Needed: the rear cap of a robot's elbow, 1,000 a year. Behind the elbow casting, cables and air hoses turn round in loops before they enter the forearm, and the cap closes over them.

- Seat: flat rear face of the casting, an octagon 118 wide and 130 high, centred on the forearm's roll axis. It lies 66 mm behind the elbow's hinge, which is 20 mm below the roll axis.
- Four M4 threads at (±41, 48) and (±50, -19) mm from the roll axis, sideways and up.
- Loops reach 38 mm behind the seat near the middle.
- The elbow swings in a fork: stay within 129 mm of the hinge and 120 mm in width.
- Removed for service with an ordinary hexagon key; IP40, indoors.

The loops need 38 mm and the fork allows 129 mm from the hinge, so the cap has to be deep in the middle and low at top and bottom. I give it a crown of 125 mm radius from top to bottom. It stands 42 mm high at the centre, 39.5 inside, and falls toward the edges that would meet the fork first.

It is moulded in PC-ABS with a 2.5 mm wall, 3 degrees of draft and 8 mm rounds on the outer edge. The rim follows the casting's octagon, 118 mm wide, which leaves 1 mm a side in the fork.

Closed screw wells this deep would need long, thin steel pins in the mould. The screws lie near the edge, so each well opens to the nearest side as a scallop. The key gets in easily, and the mould's steel is stout. Under each head 2.5 mm of floor remains, and the scallops blend into the wall inside with a 1.25 mm radius. Their own walls are 2.2 mm thick, with 2 degrees of draft.

The model, in CadQuery:

```python
"""Elbow cover. The origin lies where the forearm's roll axis meets the seat; x points sideways, y up and z to the rear."""

import math
import cadquery as cq

STOCK = 2.5
COVER_WALL, COVER_DRAFT, COVER_FLOOR = 2.5, 3, 2.5
ELBOW_FRONT, ELBOW_REAR, ELBOW_TAIL = -86, 66, 108
ELBOW_ROWS = [(ELBOW_FRONT - STOCK, 57, 57, 35, 22), (ELBOW_REAR + STOCK, 59, 65, 37, 25)]
ELBOW_COVER_SCREWS = [(41, 48), (-41, 48), (50, -19), (-50, -19)]  # x and y from the forearm's roll axis
CLEAR = {3: 3.4, 4: 4.5, 5: 5.5}


def octagon(w, h, top, chamfer_z, inset=0):
    """Corners of the chamfered section of elbow and forearm."""
    w, h, top, flank = w - inset, h - inset, top - 0.4 * inset, h - chamfer_z - 0.4 * inset
    half = [(top, -h), (w, -flank), (w, flank), (top, h)]
    return half + [(-x, -y) for x, y in half]


def row_at(rows, x):
    a, b = rows
    return tuple(u + (v - u) * (x - a[0]) / (b[0] - a[0]) for u, v in zip(a, b))


def creases(part, least=25):
    """The edges above the seat at which two faces meet at an angle."""
    solid = part.val()

    def is_crease(edge):
        if edge.Center().z < 0.1:
            return False
        middle = edge.positionAt(0.5)
        normals = [face.normalAt(middle) for face in edge.ancestors(solid, "Face").Faces()]
        return len(normals) == 2 and math.degrees(normals[0].getAngle(normals[1])) > least

    return part.edges().filter(is_crease)


def crown(along, across_r, height, inset=0):
    """A barrel whose top lies at height, with one radius along x and another across."""
    half = 0.9 * math.sqrt(along ** 2 - (along - across_r) ** 2)
    sag = along - inset - math.sqrt((along - inset) ** 2 - half ** 2)
    top, axis = height - inset, height - across_r
    return (
        cq.Workplane("XZ")
        .moveTo(-half, axis)
        .lineTo(-half, top - sag)
        .threePointArc((0, top), (half, top - sag))
        .lineTo(half, axis)
        .close()
        .revolve(120, (0, axis), (1, axis))
        .rotate((0, 0, axis), (1, 0, axis), -60)
    )


def elbow_dome(inset=0):
    """The cover's outside, or with inset the room in it: drafted sides under a crown, with a round edge."""
    corners = octagon(*row_at(ELBOW_ROWS, ELBOW_REAR)[1:], inset)
    section = cq.Sketch().polygon(corners + corners[:1]).vertices().fillet(12 - inset)
    return (
        cq.Workplane("XY")
        .placeSketch(section)
        .extrude(50, taper=COVER_DRAFT)
        .intersect(crown(500, 125, ELBOW_TAIL - ELBOW_REAR, inset))
        .faces(">Z")
        .edges()
        .fillet(8 - inset)
    )


def scallop(screw, r, floor):
    """A screw's well that is open to the cover's nearest side; r holds at its floor."""
    x, y = screw
    outward = math.radians(45 * round(math.degrees(math.atan2(y, x)) / 45))
    height, draft = 45 - floor, 2
    near = r + height * math.tan(math.radians(draft))
    far = near + 3
    # the flanks are tangent to a circle at the screw and a wider one 20 mm further out
    c = -3 / 20
    s = math.sqrt(1 - c ** 2)
    plane = cq.Plane(origin=(x, y, 45), xDir=(math.cos(outward), math.sin(outward), 0), normal=(0, 0, -1))
    return (
        cq.Workplane(plane)
        .moveTo(near * c, near * s)
        .threePointArc((-near, 0), (near * c, -near * s))
        .lineTo(20 + far * c, -far * s)
        .lineTo(20 + far * c, far * s)
        .close()
        .extrude(height, taper=draft)
    )


def cover_room(screws, m):
    """The inside of the cover, less its screw bosses. Scallops blend into the wall with half its thickness."""
    r = m + 0.3 + COVER_WALL - 0.4
    room = elbow_dome(COVER_WALL)
    for p in screws:
        room = room.cut(scallop(p, r, -1))
    return creases(room).fillet(COVER_WALL / 2)


def cover_outside(screws, m):
    """The outside of the cover, with its sunk screw seats."""
    hole, seat = CLEAR[m] / 2, m + 0.3
    outside = elbow_dome()
    for p in screws:
        outside = outside.cut(scallop(p, seat, COVER_FLOOR))
    cone = cq.Solid.makeCone(hole, hole + 0.1, COVER_FLOOR + 1, cq.Vector(0, 0, -1))
    holes = cq.Workplane("XY").pushPoints(screws).eachpoint(lambda loc: cone.moved(loc))
    return outside.cut(holes)


result = cover_outside(ELBOW_COVER_SCREWS, 4).cut(cover_room(ELBOW_COVER_SCREWS, 4))
```
